A cylinder piston is made in two halves with a ring magnet between them. This is the front half. x = 0 is its shoulder for the front rubber stop, and x grows toward the rod's tip.

- Rear half meets it at x = -4.4, where a 19 mm rubber magnet must be pressed 0.1 mm
- 8 mm rod, with a groove of 7 mm root from x = 1.6 to 2.7
- Rubber stop 15 x 9.55 x 2 mm, with an inner bead
- Greased 20 mm bore
- At full stroke the bore's floor is at x = 2, with a 10 mm recess 2 mm deep round the rod, and an air hole opens in the bore wall from x = 0.25 to 1.75; it must stay open
- 800 N stop blow, shared with the rear half
- Permanent fixing to the rod; unoiled air, -10 to 60 °C
- 10,000 pieces each year

Clamping the magnet and staying on the rod are one job here: the holder is pressed against the rear half while its lip is swaged into the rod's groove. 6061-T4 is soft enough for that. It is turned from bar.

The flat rear face presses the magnet. The land behind the shoulder is 19.9 mm across and 3.9 mm long, and gives the piston a second guide in the bore. It stops at x = -0.5, so it stays 0.75 mm short of the air hole at full stroke. A 15.5 mm step then backs the whole rubber stop.

The hub is 9.8 mm across, which lets it dip into the 10 mm recess as the rubber gives. A groove 0.7 mm wide and 0.2 mm deep per side holds the stop's bead. The lip is 1.3 mm long over a 1.1 mm groove, which covers variation in the lengths.

The part in FreeCAD (millimetres):

```python
"""Magnet holder 20."""

import FreeCAD as App
import Part
from FreeCAD import Vector

bore = 20
length = 76
stroke = 30
front_wall = 18
rod_d = 8
land_length = 7
bumper_d = 15
EDGE = 0.3  # broken edges and lead-ins
ROD_LEAD = 0.5
LAND_X, PISTON_PLAY = 10.2, 0.1
STROKE_OVER = 0.5  # the middle of the stroke's tolerance, 0 to +1
HUB_WALL, HUB_LENGTH, HOLDER_STEP = 0.9, 1.6, 0.5  # the hub dips freely into the bushing's seat as the bumper gives
LIP_LENGTH, LIP_GROOVE, LIP_DEPTH, LIP_TIP = 1.3, 1.1, 0.5, 0.2  # each lip reaches past its groove in the rod, and is swaged into it
BUMPER_T = 2
BEAD_HEIGHT = 0.2
BEAD_GROOVE = 0.7
BUMPER_BACKING = 0.5  # on diameter: the step behind it is so much larger
MAGNET_T, MAGNET_NIP = 4, 0.1  # the rubber magnet is nipped by the holder

floor_x = length - front_wall
hub_d = rod_d + 2 * HUB_WALL
step_d = bumper_d + BUMPER_BACKING
land_d = bore - PISTON_PLAY
magnet_x = LAND_X + land_length
butt_x = magnet_x + MAGNET_T - MAGNET_NIP  # where the piston meets the rod's shoulder and the magnet holder
travel = stroke + STROKE_OVER
holder_x = floor_x - travel - BUMPER_T  # the shoulder under the front bumper

groove, bead_d = (BUMPER_T - BEAD_GROOVE) / 2, hub_d - 2 * BEAD_HEIGHT
root_d = rod_d - 2 * LIP_DEPTH
butt = butt_x - holder_x

# Half the section, from corners (x, diameter)
points = [
    (butt + ROD_LEAD, rod_d), (butt, rod_d + 2 * EDGE), (butt, land_d - 2 * EDGE), (butt + EDGE, land_d),
    (-HOLDER_STEP - EDGE, land_d), (-HOLDER_STEP, land_d - 2 * EDGE), (-HOLDER_STEP, step_d), (0, step_d),
    # the bumper's hub, from its shoulder at x = 0
    (0, hub_d), (groove, hub_d), (groove, bead_d), (groove + BEAD_GROOVE, bead_d), (groove + BEAD_GROOVE, hub_d),
    (HUB_LENGTH, hub_d),
    # the swaged lip on the hub's end: a cone with a bead that fills the rod's groove into its corners
    (HUB_LENGTH + LIP_LENGTH, rod_d + 2 * LIP_TIP), (HUB_LENGTH + LIP_LENGTH, rod_d),
    (HUB_LENGTH + LIP_GROOVE, rod_d), (HUB_LENGTH + LIP_GROOVE, root_d),
    (HUB_LENGTH, root_d), (HUB_LENGTH, rod_d),
]
corners = [Vector(x, d / 2, 0) for x, d in points]
section = Part.Face(Part.makePolygon(corners + corners[:1]))

result = section.revolve(Vector(0, 0, 0), Vector(1, 0, 0), 360)
Part.show(result)
```
